Two frames of a warehouse robot are hinged together, and on each side a headed hinge pin and a stop pin lie in bores that open on one flat face of an aluminium casting. This part keeps both pins in. Measured from the hinge axis, the pin's head is 26 mm across and ends 0.1 mm below the face. The stop pin, 12 mm across, lies 35 mm straight above. Two M5 threads are ready 20 mm above the axis and 9 mm to either side. The flat face reaches 15 mm below the axis, 48 mm above it and 18 mm to either side. On a side slope the rear frame pushes the hinge pin outward with up to 400 N. The site is dry and indoors, and 800 are needed a year.

One plate can hold both pins, so it needs only an outline and two holes. I laser-cut it from 3 mm DC01 and have it zinc plated.

The outline is 32 × 51 mm with corners of R 4. It runs from 8 mm below the hinge axis to 43 mm above, which covers the whole of the stop pin and most of the hinge pin's head, and stays on the flat face. Two 5.5 mm holes take the M5 screws between the pins.

The head bears on the plate nearest the screws, 12.5 mm above the axis, so the lever to the screw row is 7.5 mm. 400 N × 7.5 mm is 3 N m. Across the holes 21 mm of width is left, and the stress there is 95 MPa, which mild sheet bears. The plate is symmetrical, so the same piece serves left and right.

The part in CadQuery (millimetres):

```python
"""Keeper plate."""

import cadquery as cq

HINGE_Y = -70
HINGE_Z = 70
STOP_ARM = 35
KEEPER_T = 3
KEEPER_SCREWS = [(HINGE_Y + s * 9, 90) for s in (1, -1)]
CLEAR = {3: 3.4, 4: 4.5, 5: 5.5, 6: 6.6, 8: 9, 10: 11}

result = (
    cq.Workplane("XY")
    .center(0, STOP_ARM / 2)
    .rect(32, STOP_ARM + 16)
    .extrude(KEEPER_T)
    .edges("|Z")
    .fillet(4)
    .faces(">Z")
    .workplane(origin=(0, 0, 0))
    .pushPoints([(y - HINGE_Y, z - HINGE_Z) for y, z in KEEPER_SCREWS])
    .hole(CLEAR[5])
)
```
